A service door closes the left side of a floor robot; this is its outer skin. Datum: floor under the drive axle, x outward, y rearward, z up, in mm.
- Middle line of the gap round it: front edge from y −109 at z 330 to −89 at z 1070; rear edge from 380 to 351. The head arches up by 12. Corners R 95 in front, R 105 behind. The gap is 9 wide.
- A flat frame behind it carries hinges and latch. Its plane is at x 251 at z 330 and leans inward by 2.4 degrees.
- To match its neighbours, the surface at y 128 passes x 282 at z 330, 272 at 650, 251 at 957, and falls off by 12 to 19 at 240 to either side.
- The latch needs an opening of 83 × 43 with R 9 corners, its long side level, centred at y 264.5, 500 up the plane. The latch's case is 0.3 smaller all round.
- The next cover begins at z 330.
- Pushed shut by hand, wiped with cleaner; 300 a year.

The frame behind takes the hinge and latch loads, so the skin only has to keep its shape and look right. A shallow shell does that. It is thermoformed from ABS with a 3 mm wall, since 300 a year would not pay for an injection mould of this size.

Forming decides the edge. The sides taper inward from the rim so that the shell leaves its tool, and they run into the crown on a 7 mm radius, as the sheet can't follow a sharp corner. The rim ends flat in the frame's plane, ready for bonding.

The outline lies 4.5 mm inside the middle of the gap. At the foot there is no rim: the shell is cut straight and square to the frame, 4 mm above the next cover at the frame and 5.3 mm at the crown. The crown, about 31 mm proud of the frame at the foot, stiffens the large face. The latch opening is routed afterwards, and the skin is painted.

CAD program (build123d, mm):

```python
"""Left door. The result's origin lies in the frame's plane, at x 251, y 0, z 330 from the datum; its x points square out of that plane, its z up along it."""

import math
from bisect import bisect
from functools import cache
from itertools import accumulate
from build123d import *

WALL = 3  # formed covers
BREAK_Z = 330
DOOR_FRONT, DOOR_REAR = (-109, -89), (380, 351)  # y of the gap at its foot and at its head
DOOR_HEAD, DOOR_CROWN, DOOR_R = 1070, 12, (95, 105)
DOOR_GAP, DOOR_EDGE_R, DOOR_LEAN = 9, 7, 2.4
DOOR_SEAT_X = 251  # the plane of the door's rim, at its foot
DOOR_BOW = [(200, 282, 19), (330, 282, 19), (490, 279, 19), (650, 272, 19), (800, 263, 18), (957, 251, 16), (1100, 237, 12)]  # z, x of the crown, bow
X, Y, Z = Vector(1, 0, 0), Vector(0, 1, 0), Vector(0, 0, 1)


def read(keys, rows, key):
    """The row of a table at any key, on a smooth curve through its rows."""
    i = min(max(bisect(keys, key) - 1, 0), len(keys) - 2)

    def slope(k):
        a, b = max(k - 1, 0), min(k + 1, len(keys) - 1)
        if b - a < 2:
            return [(q - p) / (keys[b] - keys[a]) for p, q in zip(rows[a], rows[b])]
        g, h = keys[k] - keys[a], keys[b] - keys[k]
        return [((m - p) * h / g + (q - m) * g / h) / (g + h) for p, m, q in zip(rows[a], rows[k], rows[b])]

    h = keys[i + 1] - keys[i]
    t = min(max((key - keys[i]) / h, 0), 1)
    past = key - keys[i] - t * h
    return [(1 + 2 * t) * (1 - t) ** 2 * a + t * (1 - t) ** 2 * h * p + t * t * (3 - 2 * t) * b + t * t * (t - 1) * h * q + past * (q if past > 0 else p)
            for a, b, p, q in zip(rows[i], rows[i + 1], slope(i), slope(i + 1))]


def steps(a, b, n):
    return [a + (b - a) * k / n for k in range(n + 1)]


def offset_point(surface, u, v, depth):
    """The point at depth under a surface, and the outward normal there."""
    p = Vector(surface(u, v))
    normal = (Vector(surface(u, v + 1e-4)) - p).cross(Vector(surface(u + 1e-3, v)) - p).normalized()
    return p - normal * depth, normal


def sections(surface, us, vs, depth):
    """One spline for each u, at depth under the surface."""
    grid = [[offset_point(surface, u, v, depth)[0] for v in vs] for u in us]
    for k in (0, -1):  # the ends stay in their planes
        a, b, c = (Vector(surface(us[k], v)) for v in (vs[0], vs[len(vs) // 2], vs[-1]))
        normal = (b - a).cross(c - a)
        ways = [Vector(surface(us[k] + 0.01, v)) - Vector(surface(us[k], v)) for v in vs]
        grid[k] = [p - way * ((p - a).dot(normal) / way.dot(normal)) for p, way in zip(grid[k], ways)]
    marks = list(accumulate([0, *(sum(math.dist(surface(u, a), surface(u, b)) for u in us[::4]) for a, b in zip(vs, vs[1:]))]))
    return [Edge.make_spline(row, parameters=[m / marks[-1] for m in marks]) for row in grid]


def box(x0, x1, y0, y1, z0, z1):
    return Solid.make_box(x1 - x0, y1 - y0, z1 - z0, Plane((x0, y0, z0)))


def door_outline(grow, foot=BREAK_Z - 130):
    """The middle of the door gap, grown outward, in y and z."""
    at = lambda ys: ys[0] + (ys[1] - ys[0]) * (foot - BREAK_Z) / (DOOR_HEAD - BREAK_Z)
    a, b, c, d = (at(DOOR_FRONT), foot), (DOOR_FRONT[1], DOOR_HEAD), (DOOR_REAR[1], DOOR_HEAD), (at(DOOR_REAR), foot)
    with BuildSketch() as sketch:
        with BuildLine():
            Polyline(c, d, a, b)
            SagittaArc(b, c, DOOR_CROWN)
        make_face()
        for corner, r in zip((a, b, c, d), (DOOR_R[0], *DOOR_R, DOOR_R[1])):
            fillet(sketch.vertices().sort_by_distance(corner)[0], r)
        if grow:
            offset(amount=grow)
    return sketch.face()


def local(frame, shape):
    """The shape as seen from a frame: a cover is drawn square to its trimmed edges."""
    with BuildPart() as part:
        add(frame.inverse() * shape)
    return Part(part.part.solids())


def door_x(y, z):
    crown, bow = read([r[0] for r in DOOR_BOW], [r[1:] for r in DOOR_BOW], z)
    return crown - bow * ((y - 128) / 240) ** 2


def seat_x(z):
    return DOOR_SEAT_X - (z - BREAK_Z) * math.tan(math.radians(DOOR_LEAN))


def door_skin(z, v):
    y = 128 + 280 * v
    return door_x(y, z), y, z


@cache
def door_body(inside):
    outline, r = door_outline(-DOOR_GAP / 2).outer_wire(), DOOR_EDGE_R
    middle = outline.center(CenterOf.BOUNDING_BOX)
    spots = [(outline @ t, (outline % t).cross(Z)) for t in steps(0, 1, 120)[:-1]]
    spots = [(p, way * math.copysign(1, way.dot(middle - p))) for p, way in spots]
    turn = lambda angle: (1 + r - (r - inside) * math.cos(math.radians(angle)), (r - inside) * math.sin(math.radians(angle)) - r)
    edge = [*map(turn, steps(6, 76, 5)), (turn(76)[0] + 5, turn(76)[1] + 1.2)]
    rings = [[(seat_x(q.Y) - 4 - inside, q.X, q.Y) for q in (p + way * (inside - 0.3) for p, way in spots)]]
    rings += [[(door_x(q.X, q.Y) + rise, q.X, q.Y) for q in (p + way * inset for p, way in spots)] for inset, rise in edge]
    rings.append([(300, y, z) for _, y, z in rings[-1]])
    rings = [[Vector(p) for p in ring + ring[:2]] for ring in rings]
    stretch = lambda ring, k: Edge.make_spline(ring[k:k + 11], tangents=[(ring[j + 1] - ring[j - 1 if j else -3]) / 2 for j in (k, k + 10)], parameters=list(range(11)), scale=False)
    wires = [Wire([stretch(ring, k) for k in range(0, 120, 10)]) for ring in rings]
    bands = [Shell.make_loft(wires[:2], ruled=True), Shell.make_loft(wires[1:-2]), Shell.make_loft(wires[-3:], ruled=True)]
    rim = Solid(Shell([Face(wires[0]), *(face for band in bands for face in band.faces()), Face(wires[-1])])).fix()
    crowns = sections(door_skin, steps(BREAK_Z - 20 - inside, DOOR_HEAD + 40, 30), steps(-1, 1, 8), inside)
    slab = Solid.make_loft([Wire([c, *Wire.make_polygon([c @ 1, c @ 1 - X * 60, c @ 0 - X * 60, c @ 0], close=False).edges()]) for c in crowns])
    return slab.intersect(rim).solid()


DOOR_SEAT = Location((DOOR_SEAT_X, 0, BREAK_Z), (0, -DOOR_LEAN, 0))


@cache
def make_left_door():
    with BuildPart() as part:
        add(door_body(0))
        add(door_body(WALL), mode=Mode.SUBTRACT)
        add(DOOR_SEAT * box(0, 100, -200, 500, 4, 900), mode=Mode.INTERSECT)
        extrude(DOOR_SEAT * LATCH_AT * latch_outline(0), 60, both=True, mode=Mode.SUBTRACT)
    return local(DOOR_SEAT, part.part)


def seat(at, out, x=None):
    """A frame at a point, with its z along out."""
    return Location(Plane(at, x_dir=x, z_dir=out))


def rounded(points, radii):
    """A polygon with round corners."""
    with BuildSketch() as sketch:
        Polygon(*points, align=None)
        for point, r in zip(points, radii if isinstance(radii, list) else [radii] * len(points)):
            if r:
                fillet(sketch.vertices().sort_by_distance(point)[0], r)
    return sketch.face()


def tablet(w, h, r, x=0, y=0):
    if w == h == 2 * r:
        return Face(Wire.make_circle(r, Plane((x, y, 0))))
    return rounded([(x + i * w / 2, y + j * h / 2) for i, j in ((-1, -1), (1, -1), (1, 1), (-1, 1))], r)


LATCH_AT = seat((0, 264.5, 500), X, Y)
LATCH_SIZE = (83, 43, 9)


def latch_outline(play):
    return tablet(LATCH_SIZE[0] - 2 * play, LATCH_SIZE[1] - 2 * play, LATCH_SIZE[2] - play)


result = make_left_door()
```
